Four of these per aircraft, 400 a year: the piece that holds the top of one landing leg against the side of a 21 kg washing drone.

Datum is the outer face of the body's side plate, at the height of the lower bolt. Two M5 bolts run fore and aft, both 10 mm out from the plate, at heights 0 and 21 mm. They clamp a socket to each end of a 24 mm thick bracket. The leg is a carbon tube of 20 mm diameter that slopes down and outward, 17.5° from upright. Its top end is centred 32 mm out and 17 mm up. A 4.1 mm cross hole, 10.5 mm from that end, lies square to the tube in the plane of its slope.

In a hard landing the leg's foot, 144 mm out and 338 mm down, is pushed up with about 1.15 kN. It stands outside, in spray.

The tube's push has to turn into bolt load and pressure on the plate within a few centimetres, so I mill a solid block from 6061-T6, 28 mm thick. Its flat back bears on the side plate up to 40 mm above the lower bolt, so the bolts don't carry the leg's whole moment.

The leg's bore is 20.25 mm, 35 mm deep and drilled at the splay angle in a jig. The quarter millimetre leaves room for adhesive. An M4 screw through the tube's cross hole backs up the bond. It passes freely through the outer wall and threads into the inner one, where the metal is thick.

The bolt holes are 5.1 mm, close on the plain shanks, so that the leg can't rock.

Two pockets, 23 × 12 mm and 19 mm deep, lighten the block from the plate's side. Between them a 9 mm rib stays round the upper bolt, and the metal round the lower one stays solid, so tightening can't crush the walls.

CAD program (build123d, mm):

```python
"""Leg socket. x runs fore and aft from its middle, y outward from the body's middle, z up from the ground; the brief's datum is at y = 75, z = 355."""

from build123d import *

HALF_W = 75  # outer faces of the side plates
CUTTER_R = 5.5  # inside corners
TUBE_D = 20
SKID_Y = 219
CAP_D = 35
SKID_Z = CAP_D / 2
SPLAY = 17.5
LEG_TO = 372
SOCKET_MOUTH = 337
LEG_PINS = (27, 361)
SOCKET_T, SOCKET_BORE, SOCKET_THREAD = 28, TUBE_D + 0.25, 32
SOCKET_BOLTS, SOCKET_FIT = [(85, 355), (85, 376)], 5.1  # y, z; the bolts' plain shanks fit closely
SOCKET_Z = (334, 395)
SOCKET_POCKET, SOCKET_POCKET_Z = (23, 12, 19), (365.5, 386.5)  # lighten it from the side plate's face; the bolts clamp solid ribs between them
PITCH = {3: 0.5, 4: 0.7, 5: 0.8, 6: 1}
CLEAR = {3: 3.4, 4: 4.5, 5: 5.5, 6: 6.6}
UP = (0, 0, 1)
DOWN = (0, 0, -1)
LEFT = (0, 1, 0)
BELOW = (Align.CENTER, Align.CENTER, Align.MAX)


def at(point, way=UP):
    """A place whose z axis points along way."""
    return Plane(Vector(point), z_dir=Vector(way)).location


def bore(d, depth, places):
    with Locations(*places):
        Cylinder(d / 2, depth, align=BELOW, mode=Mode.SUBTRACT)


def drilled(d, depth, places):
    """Blind holes that end in a 118 degree point."""
    bore(d, depth, places)
    with Locations(*[p * Pos(0, 0, -depth) for p in places]):
        Cone(0, d / 2, 0.3 * d, align=BELOW, mode=Mode.SUBTRACT)


def tapped(m, depth, places):
    """Blind threads, drilled three pitches deeper."""
    drilled(m - PITCH[m], depth + 3 * PITCH[m], places)
    bore(m, depth, places)


def outline(points, mode=Mode.ADD):
    """A polygon through the points, whichever way round they run."""
    points = [tuple(p)[:2] for p in points]
    area = sum(a[0] * b[1] - b[0] * a[1] for a, b in zip(points, points[1:] + points[:1]))
    return Polygon(*(points if area > 0 else points[::-1]), align=None, mode=mode)


def holes(d, centres):
    with Locations(*centres):
        Circle(d / 2, mode=Mode.SUBTRACT)


def side_plane(y):
    """The plane at y with sketch axes x and z; it faces -y."""
    return Plane.XZ.offset(-y)


def nearest(shapes, point):
    return shapes.sort_by_distance(Vector(point))[0]


def on(place, *point):
    """Where a point of a placed piece lies."""
    return (place * Pos(*point)).position


LEG_FRAME = Pos(0, SKID_Y, SKID_Z) * Rot(SPLAY, 0, 0)  # z up the leg, y outward


def leg_point(out, along):
    return tuple(on(LEG_FRAME, 0, out, along))[1:]


def socket_holes():
    """The mouth of the leg's bore, and the seat of its cross bolt."""
    return LEG_FRAME * at((0, 0, SOCKET_MOUTH), DOWN), LEG_FRAME * at((0, SOCKET_T / 2, LEG_PINS[1]), LEFT)


mouth, pin = socket_holes()
half = SOCKET_T / 2
with BuildPart() as socket:
    with BuildSketch(Plane.YZ) as side:
        outline([(HALF_W, SOCKET_Z[0] + 12), (HALF_W, SOCKET_Z[1]), (92, SOCKET_Z[1]), leg_point(half, LEG_TO + 6), leg_point(half, SOCKET_MOUTH), leg_point(-half, SOCKET_MOUTH)])
        fillet(nearest(side.vertices(), leg_point(half, LEG_TO + 6)), 4)
        holes(SOCKET_FIT, SOCKET_BOLTS)
    extrude(amount=half, both=True)
    with BuildSketch(side_plane(HALF_W)):
        with Locations(*[(0, z) for z in SOCKET_POCKET_Z]):
            RectangleRounded(*SOCKET_POCKET[:2], CUTTER_R)
    extrude(amount=-SOCKET_POCKET[2], mode=Mode.SUBTRACT)
    drilled(SOCKET_BORE, LEG_TO - SOCKET_MOUTH, [mouth])
    tapped(4, SOCKET_THREAD, [pin])
    bore(CLEAR[4], half, [pin])

result = socket.part
```
